Each of a patrol robot's six wheels hangs on two parallel arms and a pair of dampers, and this part joins them to the chassis wall; 600 are needed a year. Measured from the wall's face at the height of the lower arm's pivot, the arms pivot 18 mm out, at 0 and 42 mm up, and the dampers' 10.03 mm pin lies 84 mm out and 92 mm up. The arms are forks, 34.8 mm wide inside, on flanged bushes of 10 mm outside diameter with 1 mm flanges, and need 0.4 mm of play on each side. The wall has four 6.6 mm holes, 8 mm either side of the middle, 18 and 80 mm up; its rim overhangs at 103 mm, with a 4 mm inside bend. A hard knock puts 1.3 kN on the wheel, 185 mm out, and 2.6 kN upward on the damper pin. It works in spray and grit.

The forks set the width: 34.8 less two flanges and the play leaves 32 mm. At that thickness a profile milled from 6061 plate needs no welding, and outline and pin holes come from one set-up, so the pivots stay parallel.

The side view is a block 28 mm deep against the wall, with a tower reaching out to the damper pin. At the tower's root, about 31 mm high, 2.6 kN × 47 mm gives 122 N m and 24 MPa, so knocks leave a wide margin. All three cross holes are 10 mm: two take the bushes, the upper one holds the pin by its press fit.

The knock turns the bracket on the wall with 1.3 kN × 185 mm = 240 N m. The lower screws, some 84 mm below the top edge, take about 1.3 kN each, so M6 threads 15 mm deep are ample. The top inner corner has a 5 mm radius to clear the rim's bend. Powder coat keeps off the spray.

CAD program (CadQuery, mm):

```python
"""Suspension bracket.

x runs outward from the robot's middle, z up from the ground: the wall's face is at x = 100, the lower arm's pivot at z = 160.
"""

import cadquery as cq

PITCH = 1  # M6
BUSH_OD = 10
LUG_HALF, LUG_R = 16, 10
ARM_ROOT_X = 118
ARM_ROOT_Z = 160
ARM_SPACING = 42
TOWER_X, TOWER_Z = 184, 252
BRACKET_SCREWS = [(y, z) for y in (-8, 8) for z in (178, 240)]
TUB_HALF = 100


front = ARM_ROOT_X + LUG_R
bracket = (
    cq.Workplane("XZ")
    .moveTo(TUB_HALF, ARM_ROOT_Z - LUG_R)
    .lineTo(front, ARM_ROOT_Z - LUG_R)
    .lineTo(front, TOWER_Z - 24)
    .lineTo(TOWER_X - 10, TOWER_Z - LUG_R)
    .lineTo(TOWER_X, TOWER_Z - LUG_R)
    .threePointArc((TOWER_X + LUG_R, TOWER_Z), (TOWER_X, TOWER_Z + LUG_R))
    .lineTo(TUB_HALF, TOWER_Z + LUG_R)
    .close()
    .extrude(LUG_HALF, both=True)
)

corners = [
    (front, ARM_ROOT_Z - LUG_R, LUG_R),
    (front, TOWER_Z - 24, 9),
    (TOWER_X - 10, TOWER_Z - LUG_R, 20),
    (TUB_HALF, TOWER_Z + LUG_R, 5),
]
for x, z, radius in corners:
    bracket = bracket.edges("|Y").edges(cq.selectors.NearestToPointSelector((x, 0, z))).fillet(radius)

pivots = [(ARM_ROOT_X, ARM_ROOT_Z), (ARM_ROOT_X, ARM_ROOT_Z + ARM_SPACING), (TOWER_X, TOWER_Z)]
bracket = (
    bracket.copyWorkplane(cq.Workplane("XZ", origin=(0, -LUG_HALF, 0)))
    .pushPoints(pivots)
    .hole(BUSH_OD, 2 * LUG_HALF)
)

# Tapped holes, drilled three pitches deeper than the thread.
bracket = (
    bracket.copyWorkplane(cq.Workplane("ZY", origin=(TUB_HALF, 0, 0)))
    .pushPoints([(z, y) for y, z in BRACKET_SCREWS])
    .cboreHole(6 - PITCH, 6, 15, 15 + 3 * PITCH)
)

result = bracket
```
